On the carriage of a gantry's long axis stands a bracket that carries the cross axis. Datum: the carriage's centreline, its table surface, and the upright plane where the cross axis bolts on.
- Table: 120 wide, with six M10 threads in two rows, 18 and 103 mm in front of the upright plane. Each row has one on the centreline and one 45 mm to either side. The four outer ones have 16 mm centring rings that stand 3.4 mm proud.
- Cross axis: eight M8 through the upright plane, at heights 84 and 234, and 82, 122, 162 and 202 mm to the left of the centreline.
- Load: 200 kg at the middle of that pattern. In an emergency stop it pushes with 15 kN along the travel, which is square to the plane.
- All screws must be reached with a straight driver.
- Indoors; 200 a year.

The cross axis hangs well to the left of the table, so the bracket is 290 wide with the same section all along. That suits a hollow extrusion in 6063-T6, cut to length and drilled; 200 a year use 58 m of it.

The section is a triangle 128 deep and 250 high. Its front slopes at 30° from upright and props the rear wall against the 15 kN. The top is a 30 mm thick web that takes the upper M8 row.

At height 159 the blow makes 2.4 kN m, which pulls the far row of M10 with about 7.7 kN each. It also twists the foot with 2.1 kN m, which the centring rings must prove in a test.

The front M10 lie in an open trough 20 wide. The rear ones are reached through 17.5 mm holes from the top edge, and the lower M8 row through holes in the slope. Four recesses, 3.6 deep, take the centring rings.

The part in FreeCAD (millimetres):

```python
"""Bracket. x runs to the right from its left end, with the carriage's centreline at x = 220; y runs back from its front edge to the upright plane at y = 128; z = 0 is the table."""

import math
import FreeCAD as App
import Part
from FreeCAD import Vector

THREAD = {4: (0.7, 3.3, 4.5, 7, 8, 3), 5: (0.8, 4.2, 5.5, 8.5, 10, 4), 6: (1, 5, 6.6, 10, 11, 5), 8: (1.25, 6.8, 9, 13, 14, 6), 10: (1.5, 8.5, 11, 16, 18, 8)}
BODY_W = 140
SIDE = BODY_W / 2
TABLE_X = 45
TABLE_PITCH = 85
RING_D = 16
RING_SEAT = 3.6
BRACKET_W, BRACKET_D, BRACKET_H, BRACKET_TOE, BRACKET_WEB, BRACKET_ANGLE = 290, 128, 250, 22, 30, 30
BRACKET_BASE, BRACKET_WALL, BRACKET_APEX, BRACKET_SHELF = 10, 8, 184, (108, 114)
TROUGH_W, TROUGH_WALL, TROUGH_GROOVE_Z, TROUGH_GROOVE = 20, 10, 69, (8, 4)  # the front screws lie at the bottom of a trough along the slope
SLOPE_GROOVE_Z, SLOPE_GROOVE = 165, (3, 1)
BRACKET_ROW, BRACKET_ACCESS = 25, 17.5  # six M10 at 42 N m go in straight from above, the rear ones through holes in the top edge
BRACKET_X = SIDE - BRACKET_W
BRACKET_FEET = [(s * TABLE_X - BRACKET_X, BRACKET_ROW + i * TABLE_PITCH) for s in (-1, 1) for i in (0, 1)]  # on centring rings
BRACKET_MIDDLE_FEET = [(-BRACKET_X, BRACKET_ROW + i * TABLE_PITCH) for i in (0, 1)]
FACE_X, FACE_Z, FACE_ACCESS = [18 + 40 * i for i in range(4)], (84, 234), 17.5
FACE_SINGLES, BACK_GROOVES, BACK_GROOVE = [(12, 178, 6.6), (45, 178, 9)], (30, 130, 195), (6, 2)
DOWN = Vector(0, 0, -1)
UP = Vector(0, 0, 1)
RIGHT = Vector(1, 0, 0)
FORE = Vector(0, -1, 0)
AFT = Vector(0, 1, 0)


def tan(degrees):
    return math.tan(math.radians(degrees))


def oblong(x0, x1, z0, z1, radius):
    return [(x0, z0, radius), (x1, z0, radius), (x1, z1, radius), (x0, z1, radius)]


def rounded_face(corners):
    """A face in the YZ plane from (y, z) or (y, z, radius) corners."""
    points = [Vector(0, p[0], p[1]) for p in corners]
    arcs, ends = [], []
    for i, point in enumerate(points):
        radius = corners[i][2] if len(corners[i]) > 2 else 0
        if not radius:
            arcs.append(None)
            ends.append((point, point))
            continue
        u = (points[i - 1] - point).normalize()
        v = (points[(i + 1) % len(points)] - point).normalize()
        half = u.getAngle(v) / 2
        setback = radius / math.tan(half)
        start, end = point + u * setback, point + v * setback
        middle = point + (u + v).normalize() * (radius / math.sin(half) - radius)
        arcs.append(Part.Arc(start, middle, end).toShape())
        ends.append((start, end))
    edges = []
    for i, arc in enumerate(arcs):
        if arc:
            edges.append(arc)
        edges.append(Part.LineSegment(ends[i][1], ends[(i + 1) % len(ends)][0]).toShape())
    return Part.Face(Part.Wire(edges))


def section(outline, voids=()):
    """A face from an outline with rounded corners, less its chambers."""
    return rounded_face(outline).cut([rounded_face(void) for void in voids]).Faces[0]


def holes(points, way, d, depth):
    """Cutters for a hole at each point, running along way."""
    return [Part.makeCylinder(d / 2, depth, Vector(*p), way) for p in points]


def clearance(size):
    return THREAD[size][2]


def slope(y):
    """Height of the bracket's sloping face."""
    return BRACKET_TOE + y / tan(BRACKET_ANGLE)


def behind_toe(z):
    """How far behind the toe the sloping face lies."""
    return (z - BRACKET_TOE) * tan(BRACKET_ANGLE)


def bracket_profile():
    web, back, under = BRACKET_D - BRACKET_WEB, BRACKET_D - BRACKET_WALL, 14
    front, rear = BRACKET_ROW - TROUGH_W / 2, BRACKET_ROW + TROUGH_W / 2
    groove = lambda y, z, width, depth: [(y, z - width / 2), (y + depth, z - width / 2), (y + depth, z + width / 2), (y, z + width / 2)]
    grooves = [p for z in BACK_GROOVES for p in groove(BRACKET_D, z, BACK_GROOVE[0], -BACK_GROOVE[1])]
    vee = [(behind_toe(SLOPE_GROOVE_Z + dz) + dy, SLOPE_GROOVE_Z + dz) for dy, dz in ((0, SLOPE_GROOVE[0] / 2), (SLOPE_GROOVE[1], 0), (0, -SLOPE_GROOVE[0] / 2))]
    trough = [(rear, slope(rear)), *groove(rear, TROUGH_GROOVE_Z, *TROUGH_GROOVE)[::-1], (rear, BRACKET_BASE, 1.5), (front, BRACKET_BASE, 1.5), (front, slope(front), 0.5)]
    outline = [(0, 0, 1), (BRACKET_D, 0, 1), *grooves, (BRACKET_D, BRACKET_H, 2), (web, BRACKET_H, 2), (web, slope(web), 5), *vee, *trough, (0, BRACKET_TOE, 2)]
    level = lambda z: [(back, z, 3), (behind_toe(z + under), z, 3)]
    hollow = [(rear + TROUGH_WALL, BRACKET_BASE, 3), (back, BRACKET_BASE, 0.5), *level(BRACKET_SHELF[0]), (rear + TROUGH_WALL, slope(rear + TROUGH_WALL) - under, 3)]
    return outline, [hollow, [*level(BRACKET_SHELF[1])[::-1], *level(BRACKET_APEX)], oblong(web + 6, back, BRACKET_APEX + 8, FACE_Z[1] - 12, 2)]


BRACKET_SCREWS = BRACKET_FEET + BRACKET_MIDDLE_FEET
ACCESS_HOLES, ACCESS_DEPTH = [(x, y, BRACKET_H) for x, y in BRACKET_SCREWS if y > BRACKET_ROW], BRACKET_H - BRACKET_SHELF[0] + 4

bracket = section(*bracket_profile()).extrude(RIGHT * BRACKET_W)
bracket = bracket.cut(holes([(x, BRACKET_D, z) for x in FACE_X for z in FACE_Z], FORE, clearance(8), BRACKET_WEB))
bracket = bracket.cut(holes([(x, 0, FACE_Z[0]) for x in FACE_X], AFT, FACE_ACCESS, BRACKET_D / 2))
for x, z, d in FACE_SINGLES:
    bracket = bracket.cut(holes([(x, BRACKET_D, z)], FORE, d, BRACKET_D))
bracket = bracket.cut(holes([(x, y, 0) for x, y in BRACKET_SCREWS], UP, clearance(10), BRACKET_BASE))
bracket = bracket.cut(holes([(x, y, 0) for x, y in BRACKET_FEET], UP, RING_D, RING_SEAT))
bracket = bracket.cut(holes(ACCESS_HOLES, DOWN, BRACKET_ACCESS, ACCESS_DEPTH))

result = bracket.removeSplitter()
Part.show(result)
```
